- Port half of the nose skin of an underwater vehicle. It floods, so it carries only the flow at 5 knots and handling on deck. Twelve a year.
- Datum: the nose tip. Stations are mm aft along the hull's axis.
- Ahead: a cap that ends at station 55 with an outside radius of 117. The ring that carries it is bonded inside this skin, up to station 75.
- Behind: body skin of outside radius 210, from station 446.
- Inboard: the starboard half, joined for good on the vertical midplane and faired under paint.
- Frame ring of radius 205 inside the aft edge, tapped M6 at station 434, at 20, 76, 104 and 160° from the top.
- Half of a hatch opening, 172 x 112 with corners of 50. Its centre is on the midplane at station 170, 174 above the axis, and it faces 20° forward of up.
- Foam inside: radius 166 from station 170.5, radius 189 from 275.5 to 415.5.
- Sea water and sun.

The flow asks little of this skin, but its shape is doubly curved. At twelve a year a sheet formed on one routed mould suits it. I take ASA, which stands sun and takes paint, with a wall of 5 mm after forming. The half has about 1.6 times the area that it is drawn from, so 5 mm sheet would end near 3 mm, and the screws' countersinks would cut through it. The sheet must start at 8 mm at least, and thicker if the first half formed has under 5 mm at the screws. Formed as a half, it is drawn about 210 mm deep; a whole nose would be drawn nearly 390 mm and thin out more.

The outside runs through radii of 118, 147, 183 and 204.5 at stations 56, 100, 200 and 320. That meets the cap and clears both foam sizes by about 4 mm. A router then trims the edges. The midplane edge stands back 0.05 mm for cement. The aft edge ends at 444.25, which leaves 1.75 mm to the body skin.

Half the hatch opening is cut through, and four countersunk M6 holes match the ring. Their heads sink 3.4 mm deep, so 1.6 mm of sheet is left under them.

CAD program (build123d, mm):

```python
"""Port nose fairing."""

import functools
import math
from build123d import *

SKIN = 5
SEAM = 1.5
NOSE_BOND = 0.1
CAP_DEPTH = 56
CAP_R = 118
NOSE_ROWS = [(CAP_DEPTH, CAP_R), (100, 147), (200, 183), (320, 204.5), (420, 209.9)]  # station, radius
NOSE_SLOPES = (0.8, 0.022)  # the aft end still widens at 1.25 deg
SKIN_CLOCKS = (-76, -20, 20, 76)  # screws in the hull's upper half, from the top; the lower half has the same from the bottom
SKIN_ROW = 11  # from the middle of a ring frame to a row of skin screws
HATCH_TILT = 20
HATCH_AT = Pos(-170, 0, 174) * Rot(0, HATCH_TILT, 0)
HATCH_L = 172
HATCH_W = 112
HATCH_CORNER = 50
RINGS = (445, 814, 1205, 1596, 1987, 2556, 2769)
NOSE_RING, STOP_RING, FORE_LIFT, MID_RING, AFT_BAY_RING, AFT_LIFT, TAIL_RING = RINGS
CLEARANCE = {3: 3.4, 4: 4.5, 5: 5.5, 6: 6.6, 8: 9, 10: 11}


def radial(station, clock, r=0):
    """On the hull: z outward, x forward."""
    return Pos(-station, 0, 0) * Rot(clock, 0, 0) * Pos(0, 0, r)


def plain(at, d, depth):
    return {"at": at, "d": d, "depth": depth}


def clear(at, m, thickness):
    return plain(at, CLEARANCE[m], thickness + 1)


def sunk(at, m, thickness):
    return clear(at, m, thickness) | {"countersink": round(2.24 * m, 2)}  # ISO 10642


def slot_wire(slide, r, z):
    with BuildSketch(Plane.XY.offset(z), mode=Mode.PRIVATE) as slot:
        SlotCenterToCenter(2 * slide, 2 * r)
    return slot.sketch.wire()


def drill(holes):
    """Cuts the holes, with their drill points, from the part that is being built."""
    cutters = []
    for h in holes:
        r, depth = h.get("ream", h["d"]) / 2, h["depth"]
        mouth = [(r, 1)]
        if "tap" in h:
            mouth = [(h["tap"] / 2, 1), (h["tap"] / 2, -h["tap_depth"]), (r, -h["tap_depth"])]
        if "countersink" in h:
            wide = h["countersink"] / 2
            mouth = [(wide + 0.5, 1), (wide + 0.5, 0.5), (r, r - wide)]
        if "slide" in h:
            cutter = Solid.make_loft([slot_wire(h["slide"], *corner) for corner in (*mouth, (r, -depth))], ruled=True)
        else:
            cutter = Solid.revolve(section([(0, 1), *mouth, (r, -depth), (0, -depth - 0.6 * r)]), 360, Axis.Z)
        cutters.append(h["at"] * cutter)
    add(cutters, mode=Mode.SUBTRACT)


def section(points):
    """Half section of a round piece from (radius, z) points."""
    return Face(Wire.make_polygon([(r, 0, z) for r, z in points]))


def meridian(rows, slopes, inset):
    line = Edge.make_spline([Vector(-s, r) for s, r in rows], [Vector(-1, k) for k in slopes])
    if not inset:
        return line
    steps = [k / 12 for k in range(13)]
    return Edge.make_spline([line @ k + (line % k).rotate(Axis.Z, 90) * inset for k in steps], [line % 0, line % 1])


def hull_body(rows, slopes, inset, ahead, behind):
    """Solid of revolution through the rows, run out straight at both ends."""
    line = meridian(rows, slopes, inset)
    a, b = line @ 0 - (line % 0) * ahead, line @ 1 + (line % 1) * behind
    back = Wire.make_polygon([line @ 1, b, (b.X, 0), (a.X, 0), a, line @ 0], close=False)
    return Solid.revolve(Face(Wire([line, *back.edges()])), 360, Axis.X).rotate(Axis.X, 45)


@functools.cache
def nose_body(inset=0):
    return hull_body(NOSE_ROWS, NOSE_SLOPES, inset, 25, 40)


NOSE_JOINT = NOSE_RING - SEAM / 2
NOSE_SCREW_R = NOSE_ROWS[-1][1] + NOSE_SLOPES[1] * (NOSE_RING - SKIN_ROW - NOSE_ROWS[-1][0])
SKIN_ROUND = [c + half for half in (0, 180) for c in SKIN_CLOCKS]
NOSE_SIDES = {"starboard": 1, "port": -1}
NOSE_HOLES = {name: [sunk(radial(NOSE_RING - SKIN_ROW, c, NOSE_SCREW_R), 6, SKIN) for c in SKIN_ROUND if side * math.sin(math.radians(c)) > 0] for name, side in NOSE_SIDES.items()}


def hatch_outline(grow=0):
    with BuildSketch() as outline:
        RectangleRounded(HATCH_L + 2 * grow, HATCH_W + 2 * grow, HATCH_CORNER + grow)
    return outline.sketch


def make_starboard_nose_fairing():
    """The nose is formed in halves; their seam is solvent-welded and faired under the paint"""
    with BuildPart() as nose:
        add(nose_body())
        add(nose_body(SKIN), mode=Mode.SUBTRACT)
        split(bisect_by=Plane.YZ.offset(-CAP_DEPTH), keep=Keep.BOTTOM)
        split(bisect_by=Plane.YZ.offset(-NOSE_JOINT), keep=Keep.TOP)
        split(bisect_by=Plane.XZ.offset(NOSE_BOND / 2), keep=Keep.TOP)
        extrude(HATCH_AT * hatch_outline(), 40, both=True, mode=Mode.SUBTRACT)
        drill(NOSE_HOLES["starboard"])
    return nose.part


with BuildPart() as nose:
    add(mirror(make_starboard_nose_fairing(), about=Plane.XZ, mode=Mode.PRIVATE))

result = nose.part
```
